This is the backbone of a small four-rotor aircraft. It joins a front and a rear cross block, and the drive shaft turns inside it. Positions are along its axis from its middle.

- Each block has a 20 mm socket; the socket floors lie at ±204.5.
- Level 2.9 mm screws enter from both sides at ±200 and stop the tube turning in the blocks.
- Four deck clamps with 20 mm bores sit at -177.5, -62, 14 and 164. Each has a pip 2.45 mm across and 0.45 mm high on one side, level with the axis, which must find its place by feel.
- A rubber bearing carrier, 19.8 mm outside, must be squeezed by about 0.4 mm all round at the middle.
- Loads: 4.2 N m of twist, if two diagonal rotors pull up and the other two down; allow 10 N m of vertical bending for a hard landing.
- As light as possible. 1,500 a year.

Sockets and carrier fix both diameters: 20 mm outside and 19 mm inside, a 0.5 mm wall. That is enough. Twist gives 4,200 / 291 = 14 MPa and bending 10,000 / 146 = 68 MPa, both low for 6061-T6. The tube weighs about 34 g.

Drawn tube needs only sawing to 409 mm, so that it fills the space between the socket floors, and cross-drilling. All holes go through both walls along one direction. Drilled in one jig, they keep both blocks and both decks level with each other. They also lie at the sides, on the neutral axis of vertical bending, where they cost least strength.

The screw holes are 3 mm for 2.9 mm screws, 4.5 mm from each end. The clamp holes are 2.5 mm, 0.05 mm over the pip, so that a clamp clicks home and stays put before it is tightened.

CAD program (CadQuery, mm):

```python
"""Centre tube."""

import cadquery as cq

ARM_X = 220
TUBE_WALL = 0.5
SPINE_D, KEY_AT, KEY_HOLE_D = 20, 4.5, 3  # at each end two screws key it against twisting
PIP_HOLE_D = 2.5
SOCKET_FLOOR = 15.5
KEY_X = SOCKET_FLOOR + KEY_AT
SPINE_LENGTH = 2 * (ARM_X - SOCKET_FLOOR)
TRAY_SADDLES = (-177.5, -62)
SUPPORT_SADDLES = (14, 164)


def holes(xs, d):
    """Round bars along y that take the holes out of both walls of the tube."""
    return (
        cq.Workplane("XZ")
        .pushPoints([(x, 0) for x in xs])
        .circle(d / 2)
        .extrude(SPINE_D, both=True)
    )


result = (
    cq.Workplane("YZ")
    .circle(SPINE_D / 2)
    .circle(SPINE_D / 2 - TUBE_WALL)
    .extrude(SPINE_LENGTH / 2, both=True)
    .cut(holes((ARM_X - KEY_X, KEY_X - ARM_X), KEY_HOLE_D))
    .cut(holes((*TRAY_SADDLES, *SUPPORT_SADDLES), PIP_HOLE_D))
)
```
